- Outer link of a robot arm, from elbow to screwdriving head; 200 a year, indoors.
- Datum: elbow axis, in the underside; bit at x = −318.
- Elbow hub: 66 mm flange, face at z = 32; eight M5 screws from below on a 55 mm circle, one 4 mm dowel on it.
- Above: an 86 mm fixed ring at z = 42; the first link's cover at z = 46.5, with screw heads down to 44.9 between R48 and R57.
- M8 stop stud: x = −65, seated at z = 39.
- Slide's upright, at z = 13: x = −215 to −200; M6 bolts from below at x = −207.5, y = −26, 0, 24, 48; 4 mm dowels at y = −13, 36.
- Ball screw's foot: 22 mm bearing at (−239, 40), free to slide 2 mm.
- Guide rod's 16 mm bush: (−267, 0).
- Threads in the pad: M4 for the lower buffer at (−251, −30) and, from below, for the head's floor at (−272, ±47) and (−176, ±47); M3 for the seat sensor at (−271, 19).
- Elbow's zero pin: 4 mm, through the link and into the fixed ring at (39, 0).
- Loads: 200 N up at the bit; 56 N m about the elbow.

The link must be stiff but light, because the elbow swings it all day. It is sand cast in A356 as a trough open below, with a 5 mm roof and a 5 mm rib down the middle. It is 45 mm deep at the elbow and 35 mm toward the head, following the bending moment.

The head stands on a 13 mm pad. At its row of counterbored bolts, 200 N × 110.5 mm on 72 mm of remaining width gives about 11 MPa. The step behind the upright gives it no backing: as cast, its 1° draft would leave a gap of 0.2 mm at the pad and 0.6 mm at the top. The bolts hold without it: 200 N × 118 mm over a lever of 7.5 mm pulls about 790 N on each of the four, well below the preload of an M6. But a sand casting scatters by more than that gap, and a proud step would keep the upright off its dowels, so the step is milled back to x = −199 together with the pad, and stands 1 mm clear of the upright.

At the elbow a 10 mm web takes the hub's screws, reached through a 70 mm pocket. The dowel's slot points at the axis, so the flange alone centres the link.

A shallow track, milled to z = 43.5, passes under the cover's screw heads. The ball screw's seat is bored 22.01 mm and 9 mm deep, so the 7 mm bearing slides in it. Bearing faces and seats are machined from both sides.

CAD program (build123d, mm):

```python
"""Link two."""

import functools
import math
from build123d import *

PITCH = {3: 0.5, 4: 0.7, 5: 0.8, 6: 1, 8: 1.25, 10: 1.5, 14: 2}  # ISO 261 coarse threads
CLEAR = {3: 3.4, 4: 4.5, 5: 5.5, 6: 6.6, 8: 9, 10: 11}  # ISO 273 clearance holes
SINK = {3: 6, 4: 8, 5: 10, 6: 11, 10: 18}  # counterbores for ISO 4762 heads
LEAD_IN = 0.5  # chamfer at seats and spigots
PILOT_SLIP = 0.02  # goes onto the width of a dowel's slot
DOWEL_FLOAT = 1  # the elbow's dowel stands in a slot, free by this much each way along the line to the axis
SLIDING_FIT = 0.01  # goes onto the seat of a floating bearing, which is bored to H7 on top of it
DRAFT, BLEND = 1.5, 2  # of sand castings: degrees, and the radius of inside corners
L2 = 318
POST_DOWEL_ANGLE = 22.5
B608 = (8, 22, 7)
ZERO_PIN = 4  # pushed through two holes in line, it sets the shoulder or the elbow to zero after a service
LINK1_Z = 955
LINK_WALL = 5
RETAINER_D = 86
RETAINER_T = 10
J2_RECESS = 4
ELBOW_FLANGE = 66
ELBOW_PCD = 55
ELBOW_BOLTS = 8
ELBOW_FLANGE_Z = 939
J2_STOP_R = 65
J2_STOP_Z = 946
STUD_HEAD = 13
J2_ZERO_R = 39
LINK2_Z, LINK2_H, LINK2_LOW, LINK2_R, LINK2_Y = 907, 45, 35, 47, 45
LINK2_BACK = [(-112, LINK2_LOW), (-12, LINK2_H + 1)]
SCREW_TRACK_R, SCREW_TRACK_Z = (48, 57), 43.5  # milled round the elbow: the heads of the link cover's front screws pass over it
LINK2_WEB, LINK2_POCKET_D, PAD_T, PAD_Y = 22, 70, 13, 58
PAD_FRONT, PAD_REAR = 34, 158  # from the bit, like all x of the head
FLOOR_SCREWS = [(x, y) for x in (46, 142) for y in (-47, 47)]
RAIL_X = 103
UPRIGHT_T = 15
UPRIGHT_X = RAIL_X + UPRIGHT_T / 2
UPRIGHT_BOLTS = (-26, 0, 24, 48)
UPRIGHT_DOWELS = (-13, 36)
UPRIGHT_DOWEL_D = 4
LOW_BUFFER = (67, -30)
SCREW_X = 79
SCREW_Y = 40
SCREW_FLOAT = 2
SCREW_SEAT_D, SCREW_SEAT_DEPTH = B608[1] + SLIDING_FIT, B608[2] + SCREW_FLOAT
SEAT_SENSOR_AT = (47, 19)  # the seat sensor's screw
ROD_X = 51
BUSH_D = 16
UP = (0, 0, 1)
DOWN = (0, 0, -1)
RIGHT = (1, 0, 0)
FAR = (0, 1, 0)
LOW = (Align.CENTER, Align.CENTER, Align.MIN)
CUT, KEEP = Mode.SUBTRACT, Mode.INTERSECT
AXIS = [(0, 0)]


def polar(r, angle, centre=(0, 0)):
    return centre[0] + r * math.cos(math.radians(angle)), centre[1] + r * math.sin(math.radians(angle))


def bolt_circle(d, count, start=0, centre=(0, 0)):
    return [polar(d / 2, start + 360 * k / count, centre) for k in range(count)]


def level(points, z, x=0, y=0):
    """Points of a plan, at height z and moved by x and y."""
    return [(px + x, py + y, z) for px, py in points]


def outline(*points):
    """A closed sketch through the points; a third number rounds that corner."""
    with BuildSketch() as sketch:
        Polygon(*[p[:2] for p in points], align=None)
        for x, y, r in [p for p in points if len(p) > 2 and p[2]]:
            fillet(min(sketch.vertices(), key=lambda v: math.hypot(v.X - x, v.Y - y)), r)
    return sketch.sketch


def panel(x0, x1, y0, y1, r=0):
    return outline((x0, y0, r), (x1, y0, r), (x1, y1, r), (x0, y1, r))


def band(*circles):
    """The sketch that a band encloses, drawn taut round circles (x, y, radius) listed anticlockwise."""
    pairs = list(zip(circles, circles[1:] + circles[:1]))
    turns = [math.degrees(math.atan2(b[1] - a[1], b[0] - a[0]) - math.acos((a[2] - b[2]) / math.dist(a[:2], b[:2]))) for a, b in pairs]
    with BuildSketch() as sketch:
        with BuildLine():
            for k, (a, b) in enumerate(pairs):
                start, end = turns[k - 1], turns[k]
                ThreePointArc(polar(a[2], start, a), polar(a[2], start + (end - start) % 360 / 2, a), polar(a[2], end, a))
                Line(polar(a[2], end, a), polar(b[2], end, b))
        make_face()
    return sketch.sketch


def laid(sketch, axis, at):
    """A sketch laid square to an axis: it reads (x, y) along z, (x, z) along y and (y, z) along x."""
    return {"z": Plane.XY.offset(at), "y": Plane.XZ.offset(-at), "x": Plane.YZ.offset(at)}[axis] * sketch


def prism(sketch, axis, start, end, mode=Mode.ADD):
    extrude(laid(sketch, axis, start), end - start, dir={"z": UP, "y": FAR, "x": RIGHT}[axis], mode=mode)


def drafted(plan, z0, z1, angle=DRAFT, mode=Mode.ADD):
    """A body from z0 to z1 whose plan(grow) draws in by the draft on the way."""
    loft([laid(plan(0), "z", z0), laid(plan(-abs(z1 - z0) * math.tan(math.radians(angle))), "z", z1)], ruled=True, mode=mode)


def bar(d, z0, z1, at=AXIS, mode=Mode.ADD):
    with Locations(*level(at, z0)):
        Cylinder(d / 2, z1 - z0, align=LOW, mode=mode)


def bore(d, z0, z1, at=AXIS):
    bar(d, z0, z1, at, CUT)


def boss(d, z0, z1, at=AXIS, mode=Mode.ADD):
    """A cast boss or cored hole, d across at z1 and wider by the draft toward z0."""
    with Locations(*[Plane(p, z_dir=UP if z1 > z0 else DOWN) for p in level(at, z0)]):
        Cone(d / 2 + abs(z1 - z0) * math.tan(math.radians(DRAFT)), d / 2, abs(z1 - z0), align=LOW, mode=mode)


def pin(d, length, feet, way, mode=Mode.ADD):
    with Locations(*[Plane(p, z_dir=way) for p in feet]):
        Cylinder(d / 2, length, align=LOW, mode=mode)


def hole(d, depth, mouths, way=DOWN):
    pin(d, depth, mouths, way, CUT)


def tapped(m, depth, mouths, way=DOWN):
    """Blind threads; the tap drill goes three pitches further."""
    hole(m, depth, mouths, way)
    hole(round(m - PITCH[m], 1), depth + 3 * PITCH[m], mouths, way)


def counterbored(m, sunk, depth, mouths, way=DOWN):
    hole(SINK[m], sunk, mouths, way)
    hole(CLEAR[m], depth, mouths, way)


def seat(d, depth, mouths, way=DOWN):
    """A bore that something fits into, with its lead-in."""
    hole(d, depth, mouths, way)
    with Locations(*[Plane(p, z_dir=way) for p in mouths]):
        Cone(d / 2 + LEAD_IN, d / 2, LEAD_IN, align=LOW, mode=CUT)


def dowel_slot(d, dowels):
    """The second dowel's slot points at the first, or at a pilot: it clocks the piece, however their distance scatters."""
    (x0, y0), (x1, y1) = dowels
    with BuildSketch() as sketch:
        with Locations((x1, y1)):
            SlotCenterToCenter(2 * DOWEL_FLOAT, d + PILOT_SLIP, rotation=math.degrees(math.atan2(y1 - y0, x1 - x0)))
    return sketch.sketch


J2_BEARING_Z = LINK1_Z + J2_RECESS
ELBOW_DOWEL, ELBOW_DOWEL_D, ELBOW_DOWEL_DEPTH = [polar(ELBOW_PCD / 2, POST_DOWEL_ANGLE)], 4, 6
J2_ZERO = [(J2_ZERO_R, 0)]
STEP_X = RAIL_X + UPRIGHT_T - L2  # the upright's back, and the foot of the step behind it as cast
STEP_GAP = 1  # the step is milled back this far from the upright, so that no proud casting keeps it off its dowels


def link_two_plan(grow):
    return band((0, 0, LINK2_R + grow), (STEP_X + 6, LINK2_Y - 6, 6 + grow), (STEP_X + 6, 6 - LINK2_Y, 6 + grow))


def pad_plan(grow):
    return panel(PAD_FRONT - L2 - grow, PAD_REAR - L2 + grow, -PAD_Y - grow, PAD_Y + grow, 10)


def link_two_side(drop):
    (x0, z0), (x1, z1) = LINK2_BACK
    return outline((-300, -10), (100, -10), (100, z1 - drop), (x1, z1 - drop), (x0, z0 - drop, 300), (-300, z0 - drop))


@functools.cache
def link_two_casting():
    with BuildPart() as pockets:
        for side in (-1, 1):  # a rib runs between them
            drafted(lambda g: panel(STEP_X + 8 - g, -LINK2_R - 2 + g, side * (2.5 - g), side * (LINK2_Y - LINK_WALL - 1 + g), 6), 0, LINK2_H)
        prism(link_two_side(LINK_WALL), "y", -100, 100, KEEP)
        boss(STUD_HEAD + 7, LINK2_H, 0, [(-J2_STOP_R, 0)], CUT)
        fillet([edge for edge in pockets.edges() if edge.bounding_box().min.Z > PAD_T], BLEND)
    with BuildPart() as link:
        drafted(link_two_plan, 0, LINK2_H, 1)
        prism(link_two_side(0), "y", -100, 100, KEEP)
        drafted(pad_plan, 0, PAD_T, 2)
    return link.part, pockets.part


def screw_track():
    with BuildSketch() as track:
        Circle(SCREW_TRACK_R[1])
        Circle(SCREW_TRACK_R[0], mode=CUT)
    return track.sketch


under = ELBOW_FLANGE_Z - LINK2_Z
body, pockets = link_two_casting()
with BuildPart() as link:
    add(body)
    add(pockets, mode=CUT)
    recess = J2_BEARING_Z - RETAINER_T - 1 - LINK2_Z
    bore(RETAINER_D + 1, recess, LINK2_H)
    seat(ELBOW_FLANGE, recess - under, level(AXIS, recess))
    bore(LINK2_POCKET_D, 0, LINK2_WEB)
    bore(CLEAR[5], 0, under, bolt_circle(ELBOW_PCD, ELBOW_BOLTS))
    prism(dowel_slot(ELBOW_DOWEL_D, AXIS + ELBOW_DOWEL), "z", under - ELBOW_DOWEL_DEPTH, under, CUT)
    prism(screw_track(), "z", SCREW_TRACK_Z, LINK2_H, CUT)
    bore(STUD_HEAD + 2, J2_STOP_Z - LINK2_Z, LINK2_H, [(-J2_STOP_R, 0)])
    tapped(8, 24, [(-J2_STOP_R, 0, J2_STOP_Z - LINK2_Z)])
    bore(ZERO_PIN, 0, LINK2_H, J2_ZERO)
    prism(panel(STEP_X, STEP_X + STEP_GAP, -LINK2_Y, LINK2_Y), "z", PAD_T, LINK2_H, CUT)  # milled together with the pad
    counterbored(6, 6.5, PAD_T, [(UPRIGHT_X - L2, y, 0) for y in UPRIGHT_BOLTS], UP)
    hole(UPRIGHT_DOWEL_D, 6, [(UPRIGHT_X - L2, y, PAD_T) for y in UPRIGHT_DOWELS])
    seat(SCREW_SEAT_D, SCREW_SEAT_DEPTH, [(SCREW_X - L2, SCREW_Y, PAD_T)])
    bore(18, 0, PAD_T, [(SCREW_X - L2, SCREW_Y)])
    seat(BUSH_D, PAD_T, [(ROD_X - L2, 0, PAD_T)])
    hole(4, PAD_T, level([LOW_BUFFER, *FLOOR_SCREWS[:2]], PAD_T, -L2))
    tapped(4, 8, level(FLOOR_SCREWS[2:], 0, -L2), UP)
    hole(3, PAD_T, level([SEAT_SENSOR_AT], PAD_T, -L2))

result = link.part
```
